We need the straight link between the shoulder and elbow of a welding robot, 1,000 a year. The two joint axes are parallel and 425 mm apart, and each joint's housing turns a collar toward the other: 98 mm bore, 14 mm deep, its shoulder 71 mm from the joint's axis, with twelve countersunk M5 holes 5.5 mm from the shoulder at 22.5° pitch (the quarter points stay free) and a slot for a 5 mm key pin, both slots on one line. The link bends under up to 150 N m, and its sag counts more than its strength because it shows at the torch; a wiring bus with its plugs runs through it, it should be no thicker than the 116 mm housings, and it works in spatter and dust.

Between the shoulders there is 425 − 2 × 71 = 283 mm, and that is the length. A round tube is stiff in every direction and leaves the middle free for wiring, so the link is turned from 6061, with no die for 1,000 a year.

The body is 88 mm outside and 78 mm inside. At 150 N m the section of 25,600 mm³ sees 6 MPa. Bending over the length turns the far end by about half a milliradian, which is the reason for the large diameter.

The ends grow to 98 mm to fill the collars, with 0.04 mm of play, and taper back over 7 mm. That also makes the wall there 10 mm thick, enough for the M5 threads to hold without inserts. A blind reamed hole at each end takes the key pin. The two holes lie on one line, so the joints come out parallel and the screw holes meet.

The model, in CadQuery:

```python
"""Upper arm tube. z runs toward the elbow from a plane 66 mm off the shoulder joint's axis, so the tube reaches from z = 5 to z = 288."""

import cadquery as cq

UPPER_ARM = 425
PILOT = 0.04  # play of a register, off the spigot
LEAD = 0.5  # lead-in chamfer
SEAM = 0.5  # gap between links that turn on each other


class Large:
    """J1 to J3. Sizes of a joint, as radii unless named _d. z runs from the seam to the cap, x along the branch."""

    branch = 66
    skirt, seat, seat_z, collar_height = 55.5, 49, 5, 19
    collar = skirt - SEAM
    collar_screw_d, collar_screw_z, collar_angles = 5, 10.5, [22.5 * k for k in range(16) if k % 4]
    key = (5, 12)  # diameter and length


UPPER_TUBE, UPPER_BORE = 44, 39
UPPER_SPAN = UPPER_ARM - 2 * Large.branch


def upper_tube_profile():
    j, r = Large, Large.seat - PILOT / 2
    end = [
        (UPPER_BORE, j.seat_z),
        (r - LEAD, j.seat_z),
        (r, j.seat_z + LEAD),
        (r, j.collar_height),
        (UPPER_TUBE, j.collar_height + 7),
    ]
    return end + [(x, UPPER_SPAN - z) for x, z in reversed(end)]


def radial_pins(j, d, inner):
    """A pin along +x at each end of the tube, from the radius inner out past the seat."""
    return (
        cq.Workplane("YZ")
        .workplane(offset=inner)
        .pushPoints([(0, j.collar_screw_z), (0, UPPER_SPAN - j.collar_screw_z)])
        .circle(d / 2)
        .extrude(j.seat + 1 - inner)
    )


def key_holes(j):
    """A pin in each output flange and tube end slides into its collar's slot, so that the link fits one way and the screw holes meet"""
    d, length = j.key
    depth = length - (j.collar - j.seat) + 1
    return radial_pins(j, d, j.seat - depth)


result = (
    cq.Workplane("XZ")
    .polyline(upper_tube_profile())
    .close()
    .revolve(360, (0, 0, 0), (0, 1, 0))
    .cut(key_holes(Large))
)

# the collar screws' threads run through the wall
collar_threads = radial_pins(Large, Large.collar_screw_d, UPPER_BORE - 2)
for angle in Large.collar_angles:
    result = result.cut(collar_threads.rotate((0, 0, 0), (0, 0, 1), angle))
```
